Screwed from below into the M24 × 1.5 thread of an air regulator's body, 10 to 19 mm under the port axis, this part clamps the valve seat, whose Ø22.2 rim has its underside at 9.5 mm, and guides the poppet. The poppet's Ø12 tail with its O-ring ends at 24 mm and its Ø15 head at 14 mm when shut; it opens 2 mm downward against a spring, Ø8 inside and Ø10 outside, that needs 9 mm of length under the shut tail. Moist supply air flows up past the part to a valve opening of 82 mm², and with no outlet pressure under the tail, 1.5 MPa proof pressure lifts the guide's centre with 175 N; the filter below leaves a Ø16 space down to 39.2 mm, and 60,000 a year must work at −5 to 60 °C.

Two jobs share one axis here, so a threaded ring and a closed cup are moulded as one piece. The ring's upper edge presses on the seat's rim, and the cup holds tail and spring.

Air rises between them through a gap 2.3 mm wide. Four spokes, 3 mm wide and 2.3 mm high, cross it and leave about 99 mm², more than the valve opens. They carry 175 / (4 × 6.9) = 6.3 MPa in shear at proof pressure.

The cup's bore widens by about half a degree toward its mouth, so that the core can leave. Over the poppet's 2 mm stroke this changes the diameter by only 0.04 mm, which the O-ring follows. A boss on the floor centres the spring, and the cup's edge stays 0.5 mm clear of the open poppet.

A hollow 12 mm hexagon at the bottom takes a socket spanner from below. Acetal slides well against the seal and hardly swells in moist air. Slides in the mould form the outside thread.

The part in build123d (millimetres):

```python
"""Valve guide."""

from math import radians, tan
from build123d import *

M24_D = 24
SOCKET_TOP = -19
CHAMBER_Z = 17.5
RECESS_Z = 22.5
DISC_T = 3
VALVE_LIFT = RECESS_Z - DISC_T - CHAMBER_Z
SEAT_R = 11.1
SEAT_BOTTOM = -9.5
HEAD_Z = -14
TAIL_R = 6
GUIDE_Z, GUIDE_THREAD, CUP_Z, CUP_TOP = SOCKET_TOP + 0.2, 6.3, -33, HEAD_Z - VALVE_LIFT - 0.5
GUIDE_AF, GUIDE_BOTTOM = 12, -38.2  # takes a socket spanner
CUT = Mode.SUBTRACT


def lean(height, degrees=1):
    return abs(height) * tan(radians(degrees))


def level(z):
    return Plane.XY.offset(z)


def outline(points):
    """A closed outline; a third number rounds that corner."""
    with BuildSketch() as sketch:
        Polygon(*[p[:2] for p in points], align=None)
        for x, y, radius in (p for p in points if len(p) == 3):
            fillet(sketch.vertices().sort_by_distance((x, y, 0))[0], radius)
    return sketch.sketch


def turned(points, mode=Mode.ADD, at=Pos(), arc=360):
    """Revolves (radius, height) points about the Z axis of a place."""
    return revolve(at * (Plane.XZ * outline(points)), Axis.Z.located(at), arc, mode=mode)


def rod(radius, z0, z1, mode=Mode.ADD, at=Pos(), draft=0):
    """A round boss or bore that narrows from z0 to z1 by its draft."""
    return turned([(0, z0), (radius, z0), (radius - lean(z1 - z0, draft), z1), (0, z1)], mode, at)


with BuildPart() as guide:
    turned([(9.9, GUIDE_Z), (M24_D / 2, GUIDE_Z), (M24_D / 2, GUIDE_Z + GUIDE_THREAD), (SEAT_R, GUIDE_Z + GUIDE_THREAD),
            (SEAT_R - 0.05, SEAT_BOTTOM), (10, SEAT_BOTTOM)])
    turned([(0, CUP_Z - 0.5), (1.8, CUP_Z - 0.5), (2, CUP_Z - 2), (7.4, CUP_Z - 2, 0.4), (7.6, GUIDE_Z), (7.55, CUP_TOP), (TAIL_R + 0.5, CUP_TOP),
            (TAIL_R + 0.16, CUP_TOP - 1), (TAIL_R + 0.01, CUP_Z), (3.9, CUP_Z), (3.7, CUP_Z + 1.5), (0, CUP_Z + 1.5)])
    with BuildSketch(level(CUP_Z - 2)):
        RegularPolygon(GUIDE_AF / 2, 6, major_radius=False)
    extrude(amount=GUIDE_BOTTOM - CUP_Z + 2, taper=1)
    rod(3.9, GUIDE_BOTTOM, CUP_Z - 2, CUT, draft=2)
    with BuildSketch(level(GUIDE_Z)):
        with PolarLocations(8.8, 4, 45):
            Rectangle(3.4, 3)
    extrude(amount=CUP_TOP - GUIDE_Z, taper=1)

result = guide.part
```
